The lower half of a toy's handheld remote also closes off its two AAA cells, so it may only open with a screwdriver. Measure from the centre of the joint with the upper half. The lower half's outline there is 80 x 48 mm, narrowed to 40 mm over the middle 23 mm; the upper half's ends bulge up to 5 mm beyond it, so nothing outside it may rise above the joint. Screws of 2.2 x 6.5 mm go up into the upper half at x = ±28, y = ±20.4 mm. A 72 x 36 mm circuit board lies with its underside 0.8 mm below the joint, and the cells in the open holder beneath it reach down to 12.85 mm. Each end must take five of the kit's 4.8 mm snap pins, 8 mm apart, 3.8 mm below the joint, entering 48 mm from the centre; their tips reach 7.9 mm in, where their lips need free room behind the hole, and their 5.7 mm collars sink 0.65 mm into its mouth. It should sit well in a child's hands and be no deeper than 18 mm. We build 30,000 a year.

The cells set the depth. With a 1.6 mm floor, a 14.8 mm deep tray leaves 0.35 mm under them, so they can't drop out of their holder. The foot is bevelled, 8 mm at the ends and 4 mm along the sides, for the hands.

Each screw sits in a post with a deep well for its head. That leaves 2 mm under the head and 4.5 mm of thread in the upper half. A shoulder on each post also supports the board's edge.

The pin holes are in a bar along each end, moulded in one with the tray. The bar stands off by 1 mm at the joint and about 1.3 mm at the holes, on four webs, so the lips can open behind it. Above the holes the bar's inner face leans 4°, because the mould's halves shut on each other there. Slides form the holes. The material is ABS.

CAD program (CadQuery, mm):

```python
"""Remote base. Also the cover of the cells; a row of pin holes runs along each end.
The origin is in the middle of the underside, and Z points up to the joint with the upper half, at 14.8."""

from math import radians, sqrt, tan
import cadquery as cq

U = 8.0  # grid pitch
BEAM_W = 7.4
BEAM_T = 7.8
HOLE_D, RECESS_D, RECESS_H = 4.9, 6.0, 0.7
SEAM = 0.1
LEAD_IN = 0.4
DRAFT, SHUT_OFF = 0.7, 4  # degrees: of a wall, and of a face along which the mould's halves shut on each other
SLOPE = tan(radians(DRAFT))


def turned(*side):
    """A solid about Z from the (radius, z) points of its side."""
    profile = [(0, side[0][1]), *side, (0, side[-1][1])]
    return cq.Workplane("XZ").polyline(profile).close().revolve(360, (0, 0, 0), (0, 1, 0))


def side_hole(reach=U / 2):
    """A pin hole along Z whose only recess opens toward +Z, as far as `reach`."""
    land = BEAM_T / 2 - RECESS_H
    return turned(
        (HOLE_D / 2, -U / 2),
        (HOLE_D / 2, land - LEAD_IN / 2),
        (HOLE_D / 2 + LEAD_IN / 2, land),
        (RECESS_D / 2 - SEAM / 2, land),
        (RECESS_D / 2 - SEAM / 2 + (reach - land) * SLOPE, reach),
    )


HUB_WALL = 1.6
INSIDE_R = HUB_WALL / 2
SCREW_HOLE = 2.4
REMOTE_W = 10 * U
REMOTE_D = 6 * U
WAIST_W = 23
WAIST_D = 5 * U
REMOTE_SEAM = 14.8
REMOTE_BEAM_Z, REMOTE_HOLES = REMOTE_SEAM - BEAM_W / 2 - SEAM, 5
BEAM_GAP = 1.0  # between the case and an end beam, at the seam; it widens down to the beam's middle
BEAM_WAIST = BEAM_GAP + (REMOTE_SEAM - REMOTE_BEAM_Z) * tan(radians(SHUT_OFF))
PAD_X = 3 * U
REMOTE_BOARD_Z = 14
CASE_SCREWS = [(a * (PAD_X + U / 2), b * 20.4) for a in (-1, 1) for b in (-1, 1)]


def remote_outline(inset=0.0, rounded=True):
    """At the seam: a waist in the middle, and straight ends."""
    x, y = REMOTE_W / 2 - inset, REMOTE_D / 2 - inset
    outline = (
        cq.Sketch()
        .rect(2 * x, 2 * y)
        .push([(0, -y), (0, y)])
        .rect(WAIST_W + 2 * inset, REMOTE_D - WAIST_D, mode="s")
        .reset()
    )
    if rounded:
        outline = outline.vertices().fillet(INSIDE_R).reset()
    return outline


def remote_tray(inset, rounded=True):
    """The lower half as a block, its foot bevelled at the ends and along the sides, but not in the waist."""
    x, y, more = REMOTE_W / 2, REMOTE_D / 2, inset * sqrt(2)
    block = (
        cq.Workplane("XY", origin=(0, 0, REMOTE_SEAM))
        .placeSketch(remote_outline(inset, rounded))
        .extrude(REMOTE_SEAM - inset, taper=DRAFT)
        .mirror("XY", (0, 0, REMOTE_SEAM))
    )
    for plane, reach, bevel in (("XZ", x, U), ("YZ", y, U / 2)):
        bevelled = (
            cq.Workplane(plane)
            .polyline([
                (bevel + more - reach, 0),
                (reach - bevel - more, 0),
                (reach + U, bevel + more + U),
                (reach + U, REMOTE_SEAM + U),
                (-reach - U, REMOTE_SEAM + U),
                (-reach - U, bevel + more + U),
            ])
            .close()
            .extrude(REMOTE_W, both=True)
        )
        block = block.intersect(bevelled)
    return block


def end_beam():
    """It stands off the remote's end on four webs, which leaves room for the pins' lips."""
    r, gap, out = BEAM_W / 2, BEAM_GAP, U - SEAM
    beam = (
        cq.Workplane("XZ")
        .polyline([
            (BEAM_WAIST + SEAM / 2, -U / 2),
            (out - SEAM, -U / 2),
            (out, 0),
            (out - SEAM, U / 2),
            (gap, r + SEAM),
            (BEAM_WAIST, 0),
        ])
        .close()
        .extrude(REMOTE_D, both=True)
        .intersect(cq.Workplane("YZ").slot2D((REMOTE_HOLES - 1) * U + BEAM_W, BEAM_W).extrude(U))
    )
    webs = (
        cq.Workplane("XY", origin=(gap / 2, 0, r + SEAM))
        .rarray(1, U, 1, REMOTE_HOLES - 1)
        .rect(gap + 1.6, HUB_WALL)
        .extrude(-6.8, taper=DRAFT)
    )
    beam = beam.union(webs)
    hole = side_hole().rotate((0, 0, 0), (0, 1, 0), 90)
    for i in range(REMOTE_HOLES):
        beam = beam.cut(hole.translate((U / 2, (i - (REMOTE_HOLES - 1) / 2) * U, 0)))
    return beam


x, well = REMOTE_W / 2, REMOTE_SEAM - 2
room = remote_tray(HUB_WALL, rounded=False).edges("not >Z").fillet(INSIDE_R)
part = remote_tray(0).cut(room)

post = turned((3.8, 0), (3.6, REMOTE_BOARD_Z), (2.3, REMOTE_BOARD_Z), (2.3, REMOTE_SEAM))
post_limit = remote_tray(HUB_WALL / 2)
screw = turned((2.4, 0), (2.25, well), (SCREW_HOLE / 2, well), (SCREW_HOLE / 2, REMOTE_SEAM))
for px, py in CASE_SCREWS:
    part = part.union(post.translate((px, py, 0)).intersect(post_limit))
for px, py in CASE_SCREWS:
    part = part.cut(screw.translate((px, py, 0)))

beam = end_beam().translate((x, 0, REMOTE_BEAM_Z))
part = part.union(beam).union(beam.rotate((0, 0, 0), (0, 0, 1), 180))

result = part
```
